Each figure has two hidden elbows, so we need 120,000 a year of the piece that turns in the upper arm and sits fast in the forearm. From the pivot (y to the back, z up), the upper arm has two cheeks 6 mm apart and 1.5 mm thick with 3.2 mm holes that are open to the back until the arm's rear half shuts them, a rubber ring of 3 mm bore and 1 mm cord inside each, a stop at z 2.8 from y 6 backward for the straight arm, and one at y −1.3, z −2.6 to −4.2 for the arm bent by 90°; the forearm's two halves close round the piece between z −4.7 and −15, in a slot 5.8 mm wide from y −0.7 to 8.7, and a rib in each reaches 1.5 mm inward at z −11.1 to −12.7. A hand presses with 5 N at the fist, 44 mm below the pivot.

The hand's moment is 5 × 44 = 220 N mm. On the bent stop, 3.4 mm from the pivot, that makes 65 N, or 33 N a pin. Each 3 mm pin bends at 33 × 1.6 / 2.65 ≈ 20 MPa every time. Glass-filled PA6 bears this with a wide margin, and the pins are moulded on.

The hub is 4.4 mm wide, which leaves 0.8 mm a side for the 1 mm cords. The rest is 5.6 mm thick, with a round recess for each cord.

The stem stands behind the pivot, so the arm can bend by 90° before the crank's underside meets the stop. It is 4 mm deep and sees about 15 MPa, with 0.7 mm fillets at its corners. Its flat top meets the other stop.

Notches front and back take the forearm's ribs, so the foot can't pull out. A slot through the foot and dimples in the crank core out the thick places.

The model, in FreeCAD:

```python
"""Elbow link. Locked in the forearm; its pins turn in the upper arm's forks.

Drawn where it sits in the figure, with the straight arm: the pivot is at (44.5, -3.5, 84.5), and the pins lie along x.
"""

import math

import FreeCAD as App
import Part
from FreeCAD import Vector

PLAY = 0.1  # on each side of a piece that is shut in
SQUEEZE = 0.8
CUFF = [(75, 39.8, 51, 6.3, 3, 0), (79.8, 39.8, 51, 6.1, 3, 0)]
ARM_X = 44.5
ELBOW_Y, ELBOW_Z, ELBOW_PIN_D, ELBOW_CORD, SADDLE = -3.5, 84.5, 3, 1, 1.5  # concealed pivot
LINK_THICK, LINK_HUB, LINK_HUB_R, LINK_TOP, LINK_FILLET = 5.6, 4.4, 2.4, 87.3, 0.7
CHEEK_GAP = LINK_HUB / 2 + SQUEEZE * ELBOW_CORD  # an O-ring lies in a recess on each side of the link's hub
LINK_STEM, LINK_BASE, LINK_HEEL, LINK_WAIST, LINK_NOTCH = (1.1, 5.1), (-4.1, 5.1), 1.3, (71.7, 73.5), 1.5
X = Vector(1, 0, 0)


def side(y, z):
    """A point on the link's low-x side."""
    return Vector(ARM_X - LINK_THICK / 2, y, z)


(stem, back), (front, _), (low, high), top, end = LINK_STEM, LINK_BASE, LINK_WAIST, CUFF[-1][0] - 0.1, CHEEK_GAP + SADDLE - PLAY
pivot, recess_d = Vector(ARM_X, ELBOW_Y, ELBOW_Z), ELBOW_PIN_D + 2 * ELBOW_CORD + 0.3

# the outline, closed by the hub's arc
heel_y = ELBOW_Y + math.sqrt(LINK_HUB_R**2 - LINK_HEEL**2)
points = [side(y, z) for y, z in (
    (ELBOW_Y, ELBOW_Z + LINK_HUB_R), (stem, LINK_TOP), (back - 0.5, LINK_TOP), (back, ELBOW_Z), (back, high), (back - LINK_NOTCH, high), (back - LINK_NOTCH, low),
    (back, low), (back, low - 1.7), (front, low - 1.7), (front, low), (front + LINK_NOTCH, low), (front + LINK_NOTCH, high), (front, high), (front, top),
    (stem, top), (stem, ELBOW_Z - LINK_HEEL), (heel_y, ELBOW_Z - LINK_HEEL))]
hub = Part.Arc(points[-1], side(ELBOW_Y - LINK_HUB_R, ELBOW_Z), points[0]).toShape()
outline = Part.Wire(Part.makePolygon(points).Edges + [hub])
link = Part.Face(outline).extrude(X * LINK_THICK)
link = link.makeFillet(LINK_FILLET, [e for e in link.Edges if e.BoundBox.XLength > 1
                                     and abs(e.CenterOfMass.y - stem) < 0.01 and e.CenterOfMass.z < ELBOW_Z])

# the slot, 6 x 2.4, upright
slot_y, slot_z, slot_r = (front + back) / 2, high + 1, 2.4 / 2
reach = 6 / 2 - slot_r
a, b = side(slot_y - slot_r, slot_z - reach), side(slot_y + slot_r, slot_z - reach)
c, d = side(slot_y + slot_r, slot_z + reach), side(slot_y - slot_r, slot_z + reach)
slot = Part.Wire([
    Part.Arc(a, side(slot_y, slot_z - 3), b).toShape(),
    Part.LineSegment(b, c).toShape(),
    Part.Arc(c, side(slot_y, slot_z + 3), d).toShape(),
    Part.LineSegment(d, a).toShape(),
])
link = link.cut(Part.Face(slot).extrude(X * LINK_THICK))

for s in (-1, 1):  # the O-ring's recess, and a dimple that cores out the crank
    way = X * s
    link = link.cut(Part.makeCylinder(recess_d / 2, LINK_THICK - LINK_HUB / 2, pivot + way * (LINK_HUB / 2), way))
    dimple = Vector(ARM_X, 2.7, ELBOW_Z + 0.4) + way * 1.4
    link = link.cut(Part.makeCone(1.6 / 2, 2 / 2, LINK_THICK / 2 - 1.4, dimple, way))

# the pins, with chamfered ends
pin_r = ELBOW_PIN_D / 2
pin = Part.makeCylinder(pin_r, 2 * (end - 0.3), pivot - X * (end - 0.3), X)
tips = [Part.makeCone(pin_r, pin_r - 0.25, 0.3, pivot + X * (s * (end - 0.3)), X * s) for s in (-1, 1)]
pin = pin.multiFuse(tips).removeSplitter()

result = link.fuse(pin).removeSplitter()
Part.show(result)
```
